- Sits inside the tip of a drone's rotor arm and keeps two motor bolts from pulling through the arm's thin top wall.
- The arm is a square tube, 14 mm inside, with 0.5 mm walls. Datum: its open outer end.
- The M3 bolts point up, on the tube's centreline, 10.5 and 35.5 mm from the end. Their heads are 5.7 mm across and are reached through holes in the bottom wall.
- Between the top wall and the motor lies a 3 mm aluminium seat, 32 mm across.
- An end plug fills the first 5.5 mm of the tube. A cable grommet begins 60.75 mm in.
- Motor wires don't come this far out.
- Load: 17 N of upward thrust and 0.4 N m about the motor's axis, plus bolt tension.
- Outdoor use; 1,200 a year.

The wall bears the tightening by itself. At about 0.8 N m a bolt pulls with some 1.3 kN, or 76 MPa under its head; the tube's 7075 yields at about 500 MPa, and the seat backs it. A knock on the motor or propeller is what could pull a head through 0.5 mm. One strip under both heads spreads that pull towards the side walls, and its two holes keep it in line.

It is 34 x 13 x 1 mm, cut by laser from 7075 sheet. That is a flat outline with no tooling, in an alloy hard enough for the heads to bear on. Bare 7075 corrodes outdoors, so the strip is black anodised. The width leaves 0.5 mm on each side in the 14 mm bore, so it slides in from the open end. The length carries 4.5 mm past each bolt's centre, beyond the head's 2.85 mm radius, and stops 0.5 mm short of the end plug.

The 3.2 mm holes, 25 mm apart, clear the M3 threads. Corners of 2 mm radius keep it from catching on the way in. Thrust adds only 8.5 N a bolt, so the strip is there for knocks, whose force isn't known.

The model, in build123d:

```python
"""Motor backing. The origin is on the motor's axis, 23 mm in from the tube's open end, at the strip's underside, where the heads bear; x runs along the tube."""

import math
from build123d import *

M3_CLEAR = 3.2
BACKING_SIZE = (34, 13)
BACKING = 1
MOTOR_HOLES = [(-12.5, 0), (12.5, 0), (0, -12.5), (0, 12.5)]  # standard motor face, 4 x M3 on 25


def outline(corners, plane=Plane.XY):
    """A sketch through corners (u, v) or (u, v, radius)."""
    points, turns = [Vector(c[:2]) for c in corners], []
    for before, point, after, corner in zip(points[-1:] + points, points, points[1:] + points[:1], corners):
        back, on = (before - point).normalized(), (after - point).normalized()
        half, radius = math.radians(back.get_angle(on)) / 2, corner[2] if len(corner) == 3 else 0
        reach, rise = radius / math.tan(half), radius / math.sin(half) - radius
        turns.append([point + back * reach, point + (back + on).normalized() * rise, point + on * reach] if radius else [point])
    with BuildSketch(plane) as sketch:
        with BuildLine():
            for turn, following in zip(turns, turns[1:] + turns[:1]):
                if len(turn) == 3:
                    ThreePointArc(*turn)
                Line(turn[-1], following[0])
        make_face()
    return sketch.sketch


def posts(d, places, z0, z1, mode=Mode.ADD):
    with Locations(*[(x, y, (z0 + z1) / 2) for x, y in places]):
        Cylinder(d / 2, abs(z1 - z0), mode=mode)


def holes(d, places, z0, z1):
    posts(d, places, z0, z1, Mode.SUBTRACT)


def block(xs, ys, zs, mode=Mode.ADD, radius=0):
    """A box between pairs of coordinates; a single number is a width about zero."""
    (x0, x1), (y0, y1), (z0, z1) = (sorted(s) if isinstance(s, tuple) else (-s / 2, s / 2) for s in (xs, ys, zs))
    corners = [(x, y, radius) if radius else (x, y) for x, y in ((x0, y0), (x1, y0), (x1, y1), (x0, y1))]
    extrude(outline(corners, Plane.XY.offset(z0)), z1 - z0, dir=(0, 0, 1), mode=mode)


with BuildPart() as backing:
    block(*BACKING_SIZE, (0, BACKING), radius=2)
    holes(M3_CLEAR, MOTOR_HOLES[:2], 0, BACKING)

result = backing.part
```
